- Closes the gear case on a robot vacuum's right wheel arm and holds the outer ends of its shafts.
- Datum: axle's centre in the motor's mounting face; x to the rear, y down, z outward; mm.
- Case: rim at z 15.2, radius 17.3 from (0, 0) to (−35.1, −8.1), then 13.3 to (−52.6, −12.1). Bosses for 2.2 mm screws at (−4.6, −20.1), (−12.9, 16.0), (−48.6, 6.2).
- Axle: 5 mm, ends at z 20, in a bush 5 × 9 × 5 from z 15.2 to 20.2.
- Gear pins, 2 mm, end at z 17.6, at (−17.5, −4.0) and (−35.1, −8.1). The gear on the second ends at z 8.4 and needs 0.2 of play.
- Pivot pin: 4 mm at (−58, 13); a fixed wall stands at z 22.
- Bush load: 51 N at peak torque.
- Hair and wet dust outside. 30,000 a year.

The lid is a 2 mm plate that carries the second end of every shaft, so its bosses matter more than its cover. ABS suits the press fit and a plain two-plate mould.

The bush sits in a 13 mm boss, bored 8.92 mm for the 9 mm bush. Only the innermost 3 mm are straight; the rest is a lead-in that centres the bush as it goes in. The boss is closed by 1.2 mm at its end, so hair can't reach the axle from outside.

Two blind bosses hold the gear pins. Round the pin at (−35.1, −8.1) a sleeve reaches inward to z 8.6. It ends 0.2 mm from that gear's end face, which is the play the gear needs.

At the pivot a tube runs out to z 21.7, 0.3 mm short of the fixed wall, and spreads the pin's support across the arm. The edge follows the case's rim and lies flush with it.

The screw ear at (−48.6, 6.2) needs a web. A plain round ear overlaps the plate there by only 0.2 mm and hangs on a neck 2 mm wide, which can crack when the screw is tightened or the wheel takes a knock. So a web 5.2 mm wide, as wide as the ear, and 2 mm thick runs from the ear's centre into the plate, toward (−35.1, −8.1).

CAD program (OpenSCAD, mm):

```openscad
// Right gear lid.

$fn = 96;
eps = 0.01;

DRAFT = 0.6;
WALL = 2;
SMALL_CLEAR = 2.5;
SMALL_BOSS = 5.2;
ARM_Y = 128;
MODULE = 0.6;
PINION_TEETH = 12;
GEAR_TEETH = 48;
CENTRES = MODULE * (PINION_TEETH + GEAR_TEETH) / 2;
TRAIN_ANGLE = 167;
// output gear, second gear, first gear
GEAR_Z = [8.6, 5.2, 2.6];
GEAR_W = [6.2, 3, 2.2];
GEAR_PLAY = 0.2;
CASE_R = 17.5;
NOSE_R = 13.5;
CASE_H = 15.2;
PIVOT = [-58, -13];
HOOD_Y = [87.5, 104.5, 152];

function along(angle, t, across = 0) =
    [t * cos(angle) - across * sin(angle), t * sin(angle) + across * cos(angle)];

AXLE = along(TRAIN_ANGLE, 0);
SECOND = along(TRAIN_ANGLE, CENTRES);
FIRST = along(TRAIN_ANGLE, 2 * CENTRES);
MOTOR = along(TRAIN_ANGLE, 3 * CENTRES);
LID_SCREWS = [for (p = [[9, -18.5], [9, 18.5], [46, 17]]) along(TRAIN_ANGLE, p[0], p[1])];
BUSH_SEAT = 8.92;

top = CASE_H + WALL;
reach = HOOD_Y[2] - WALL - 0.3 - ARM_Y;

module disc(r, at = [0, 0]) {
    translate(at) circle(r);
}

module slot(a, b, r) {
    hull() {
        disc(r, a);
        disc(r, b);
    }
}

// A round boss or hole of diameter d at z0 that narrows toward z1.
module pin(d, z0, z1, at = [0, 0], draft = DRAFT) {
    h = abs(z1 - z0);
    tip = d - 2 * h * tan(draft);
    translate([at[0], at[1], min(z0, z1)])
        cylinder(h = h, d1 = z1 > z0 ? d : tip, d2 = z1 > z0 ? tip : d);
}

module rod(d, z0, z1, at = [0, 0]) {
    pin(d, z0, z1, at, 0);
}

// A bore that is straight along its last 3 mm; the rest is a lead-in.
// "over" carries the bore past its end to open it.
module seat(d, mouth, end, at = [0, 0], lead = 8, over = 0) {
    grip = end - 2.9;
    translate(at)
        rotate_extrude()
            polygon([
                [0, mouth - eps],
                [d / 2 + (grip - mouth + eps) * tan(lead), mouth - eps],
                [d / 2, grip],
                [d / 2, end + over],
                [0, end + over]
            ]);
}

module case_plan(inset = 0) {
    slot(AXLE, FIRST, CASE_R - inset);
    slot(FIRST, MOTOR, NOSE_R - inset);
}

module left_gear_lid() {
    difference() {
        union() {
            translate([0, 0, CASE_H])
                linear_extrude(top - CASE_H) {
                    case_plan(0.15);
                    slot(MOTOR, PIVOT, 4.1);
                    // the third ear barely meets the plate, so it runs on into it as a web of its own width
                    slot(LID_SCREWS[2], FIRST, SMALL_BOSS / 2);
                    for (i = [0, 1]) disc(SMALL_BOSS / 2, LID_SCREWS[i]);
                }
            pin(13, CASE_H + 1, CASE_H + 6.2);
            pin(7.6, CASE_H + 1, reach, PIVOT, 1.5);
            pin(5, CASE_H + 1, GEAR_Z[1] + GEAR_W[1] + 2 * GEAR_PLAY, FIRST, 1.5);
            for (p = [FIRST, SECOND]) pin(5, CASE_H + 1, top + 1.6, p);
        }
        seat(BUSH_SEAT, CASE_H, CASE_H + 5);
        seat(4.05, CASE_H, reach, PIVOT, 2, over = eps);
        for (p = [FIRST, SECOND]) rod(2.05, 8, top + 0.5, p);
        for (p = LID_SCREWS) rod(SMALL_CLEAR, CASE_H - 1, top + 1, p);
    }
}

module right_gear_lid() {
    mirror([0, 1, 0]) left_gear_lid();
}

right_gear_lid();
```
